A steel link joins the two jaws of a bag gripper, and it needs a bearing at each end. That makes 240 bearings a year.

The link's seat is a 10 mm bore, 4 mm deep, open toward the lever. Beyond it is a lip with an 8.3 mm hole. A fixed steel pin of 7.92 mm diameter passes through. It has a 13 mm collar on the lever's side, and the link must be kept 1 mm off that collar without steel rubbing on steel.

The link turns back and forth by up to 80° on the pin at every bag, with 207 N across the bearing. If a jaw is blocked the load reaches 413 N. The place is dusty, 5 to 35 °C, and gets grease only at assembly.

Slow rocking under load with little grease suits phosphor bronze on steel. A rolling bearing would not fit: there is 1 mm between pin and seat.

One flanged bush does both jobs. Its 1 mm flange, 13 mm across like the collar, keeps link and collar apart and takes the side thrust. The body is 10.04 mm in diameter, so it presses into the 10 mm seat with 0.04 mm of interference. It reaches 3.8 mm into the 4 mm seat and can't bottom before the flange does.

The bore is turned to 8 mm. Pressing closes it a little, which is why it starts 0.08 mm larger than the pin. Over the full 4.8 mm length the bearing pressure is 413 / (7.92 × 4.8) = 11 MPa at worst and about half that in use, modest for bronze.

Seat and bore are turned in one chucking so that they run true, and the flange's thrust face in a second.

The model, in CadQuery:

```python
"""Link bush."""

import cadquery as cq

LEAD_IN = 0.3
PIN_D = 8
BUSH_SEAT = 10
BUSH_PRESS = 0.04
BUSH_FLANGE_H = 1
BUSH_L = 4.8
COLLAR_D = 13


def bush_profile():
    bore, seat, flange, top = PIN_D / 2, (BUSH_SEAT + BUSH_PRESS) / 2, COLLAR_D / 2, BUSH_L
    return [(bore, 0), (flange - LEAD_IN, 0), (flange, LEAD_IN), (flange, BUSH_FLANGE_H), (seat, BUSH_FLANGE_H),
            (seat, top - LEAD_IN), (seat - LEAD_IN, top), (bore, top)]


profile = bush_profile()

result = cq.Workplane("XZ").polyline(profile).close().revolve(360, (0, 0, 0), (0, 1, 0))
```
